The body of an electric actuator holds a front cap and a rear housing 222 mm apart and guides the nut carrier between them. Both ends have 62.96 mm spigots and M6 screws on a 56.5 mm square, which reach up to 17.5 mm in. The carrier's plain bands measure 62.94 mm. Two 10 mm wide keys, above and below, reach 33.5 mm from the axis and must stop it turning against 40 N m. An end stop can pull the barrel with an estimated 7.4 kN. On the left, 74 mm from the rear end, the nut's grease nipple must be reachable at mid-stroke through an opening for an 8 mm bung. Magnetic cylinder switches are to fit on top, and a motor's side comes to 49 mm right of the axis. 400 a year, light in weight.

Everything that runs the full length can come from one die, so this is a 6063 extrusion, 75 mm square. The section holds the switch slots, a vee groove beside each, 5 mm cores for the end screws and the two key grooves. The slots repeat on all four faces.

The key grooves stay as extruded, 10.7 mm wide and 34 mm from the axis, so the keys run free over the profile's scatter. The wall there is 3.5 mm, the thinnest between the inside and the outer faces. The 7.4 kN over some 2,060 mm² is only 3.6 MPa.

The bands need a better bore than extruding gives. It comes at 62.2 mm and is bored and honed to 63 H7 from end to end, which also centres both spigots. The ends are faced, chamfered and tapped M6, 20 mm deep, and the 8 mm port is drilled.

CAD program (CadQuery, mm):

```python
"""Barrel. z = 0 is its rear end and z points forward; y points up, and x to the right as seen from the front."""

import math
import cadquery as cq

STROKE, SPARE = 150, 5  # spare travel to each bumper
SIDE, CORNER, EDGE = 75, 5, 0.5  # section of cap, barrel and housing; edge break and lead-in
SCREW_SQUARE = 56.5  # ISO 15552, size 63
CAP_T = 14
BARREL_L = 222
PITCH = {3: 0.5, 4: 0.7, 5: 0.8, 6: 1, 14: 2}
BARREL_SCREWS = [(i * SCREW_SQUARE / 2, j * SCREW_SQUARE / 2) for i, j in ((1, 1), (-1, 1), (-1, -1), (1, -1))]
BORE = 63
BARREL_TAP = 20
SLOT_IN, SLOT_LIP, SLOT_OUT, SLOT_DEPTH, LIP_T = 14.3, 20.3, 21.3, 4.5, 1.2
VEE_IN, VEE_ROOT, VEE_OUT, VEE_DEPTH = 22.8, 26.6, 27.8, 2.5
KEYWAY_W, KEYWAY_TOP = 10.7, 34  # two grooves keep the nut from turning; they stay as extruded, with play for the profile's scatter
GREASE_PORT_D = 8
NUT_FLANGE_T = 10
CARRIER_REAR = 12
BUMPER_T = 8
HOUSING_SPIGOT = 3
BARREL_END = CAP_T + BARREL_L
CARRIER_Y = BARREL_END - HOUSING_SPIGOT - SPARE + CARRIER_REAR - BUMPER_T
GREASE_Y = CARRIER_Y + NUT_FLANGE_T / 2 - STROKE / 2


def rounded_polygon(corners):
    """An outline from corners (x, y, radius)."""
    outline = cq.Face.makeFromWires(cq.Wire.makePolygon([cq.Vector(x, y, 0) for x, y, _ in corners], close=True))
    for r in sorted({c[2] for c in corners} - {0}):
        spots = [c[:2] for c in corners if c[2] == r]
        outline = outline.fillet2D(r, [v for v in outline.Vertices() if any(math.dist(v.toTuple()[:2], p) < 1e-6 for p in spots)])
    return outline.outerWire()


def quartered(corners):
    """The corners of one side, repeated on all four."""
    return [(x * c - y * s, x * s + y * c, r) for c, s in ((1, 0), (0, 1), (-1, 0), (0, -1)) for x, y, r in corners]


top = SIDE / 2
grooves = [(VEE_OUT, top, 0.4), (VEE_ROOT, top - VEE_DEPTH, 0.4), (VEE_IN, top, 0.4), (SLOT_LIP, top, 0.3), (SLOT_LIP, top - LIP_T / 2, 0), (SLOT_OUT, top - LIP_T - 0.4, 0.4),
           (SLOT_OUT, top - SLOT_DEPTH, 1), (SLOT_IN, top - SLOT_DEPTH, 2), (SLOT_IN, top, 0.4)]
outline = rounded_polygon(quartered([(top, top, CORNER), *grooves, *[(-x, y, r) for x, y, r in grooves[::-1]]]))  # the same grooves in the other three faces

keyway = cq.Workplane("XY").rect(KEYWAY_W, 2 * KEYWAY_TOP).extrude(BARREL_L).edges("|Z").fillet(0.5)

barrel = (
    cq.Workplane("XY")
    .add(outline)
    .toPending()
    .extrude(BARREL_L)
    .cut(cq.Workplane("XY").circle(BORE / 2).extrude(BARREL_L))
    .cut(keyway)
    .cut(cq.Workplane("XY").pushPoints(BARREL_SCREWS).circle((6 - PITCH[6]) / 2).extrude(BARREL_L))
)

for z, inward in ((0, 1), (BARREL_L, -1)):
    taps = cq.Workplane("XY", origin=(0, 0, z)).pushPoints(BARREL_SCREWS).circle(6 / 2).extrude(inward * BARREL_TAP)
    lead_in = cq.Solid.makeCone(BORE / 2 + EDGE, BORE / 2 - EDGE, 2 * EDGE, cq.Vector(0, 0, z), cq.Vector(0, 0, inward))
    barrel = barrel.cut(taps).cut(cq.Workplane(obj=lead_in))

grease_port = cq.Workplane("YZ", origin=(-SIDE / 2, 0, BARREL_END - GREASE_Y)).circle(GREASE_PORT_D / 2).extrude(SIDE / 4)

result = barrel.cut(grease_port)
```
